Please design the shaft that carries torque from the last gear to the belt pulley in a window robot's track. Sizes are along the shaft from the belt's middle, in mm.

Two plain bushes, bore 4.0, stand from 9.5 to 13.5 on each side. The pulley lies between them, to 9.3 each side; its bore is 6.02 with a flat 2.11 from the axis. The gear sits outside one bush, from −20.6 to −14.6, with a 3.74 bore, and must never slip. The gear case leaves no room past −20.9.

In assembly the shaft goes into the gear-side bush first, gear end leading, and the gear follows from outside.

Torque is 0.24 N m running and 0.5 N m at peak, at 40 rpm. Spray water reaches the pulley. We need 120,000 a year.

Spray at the pulley and plain bushes at both sides call for a corrosion-resistant shaft with a smooth running surface: stainless 303, which also turns freely.

The middle is 5.96 mm across and 18.6 long. Its shoulders stand 0.2 mm inside the bush faces, so they locate the shaft endways without a ring. A milled flat, 0.9 mm deep, drives the pulley.

The journals are 3.96 mm, 0.04 under the bush bore. The gear end is turned to 3.8 and knurled. Knurling raises it to about 3.95, which still slides through the 4.0 bush and bites into the gear's 3.74 bore.

That end is the weakest section. At 0.5 N m its shear stress is 16 x 500 / (π x 3.8³) = 46 MPa, well within the steel's strength. Both ends have 0.3 mm chamfers to lead them into bush and gear.

The model, in build123d:

```python
"""Drive shaft."""

from math import radians, tan
from build123d import *

DRAFT = 1
LEAD_IN = 0.3
COLLAR = 9.5
SHAFT_D = 4
SEAT_D = 6
FLAT_DEPTH = 0.9
SHAFT_PLAY = 0.04
BUSH_LENGTH = 4
KNURL_D, SEAT_HALF = 3.8, COLLAR - 0.2  # knurling raises the end by 0.15, and it still passes the bush
OUTPUT_SPAN = (-20.6, -14.6)


def drafted(outline, z0, z1, angle=DRAFT):
    """An outline extruded from z0 to z1; its walls lean inward toward z1 by the draft angle."""
    base = Plane.XY.offset(z0) if z1 > z0 else Plane((0, 0, z0), z_dir=(0, 0, -1))
    solids = []
    for face in outline.faces():
        with BuildPart() as prism:
            extrude(Pos(0, 0, z0) * face, amount=abs(z1 - z0), dir=base.z_dir)
            if angle:
                draft([f for f in prism.faces() if abs(f.normal_at().Z) < 0.5], base, angle)
        solids += prism.solids()
    return Compound(solids)


def post(d, z0, z1, angle=0.6):
    """A round boss or core pin of diameter d at z0, which narrows toward z1."""
    with BuildPart() as round_post:
        with BuildSketch(Plane.XZ):
            Polygon((0, z0), (d / 2, z0), (d / 2 - abs(z1 - z0) * tan(radians(angle)), z1), (0, z1), align=None)
        revolve(axis=Axis.Z)
    return round_post.part


def rod(d, z0, z1):
    return post(d, z0, z1, 0)


def patch(*areas, r=0, inset=0):
    """Rectangles (x0, x1, y0, y1) joined into one outline with rounded corners."""
    with BuildSketch() as plan:
        for x0, x1, y0, y1 in areas:
            with Locations(((x0 + x1) / 2, (y0 + y1) / 2)):
                Rectangle(x1 - x0 - 2 * inset, y1 - y0 - 2 * inset)
        if r:
            fillet(plan.vertices(), r)
    return plan.sketch


pulley_seat = SEAT_D - SHAFT_PLAY
with BuildPart() as shaft:
    add([rod(KNURL_D, *OUTPUT_SPAN), rod(SHAFT_D - SHAFT_PLAY, OUTPUT_SPAN[1], COLLAR + BUSH_LENGTH), rod(pulley_seat, -SEAT_HALF, SEAT_HALF)])
    chamfer(shaft.edges().group_by(Axis.Z)[0] + shaft.edges().group_by(Axis.Z)[-1], LEAD_IN)
    # Flat for the pulley
    add(drafted(patch((-SEAT_D, SEAT_D, pulley_seat / 2 - FLAT_DEPTH, SEAT_D)), -SEAT_HALF, SEAT_HALF, 0), mode=Mode.SUBTRACT)

result = shaft.part
```
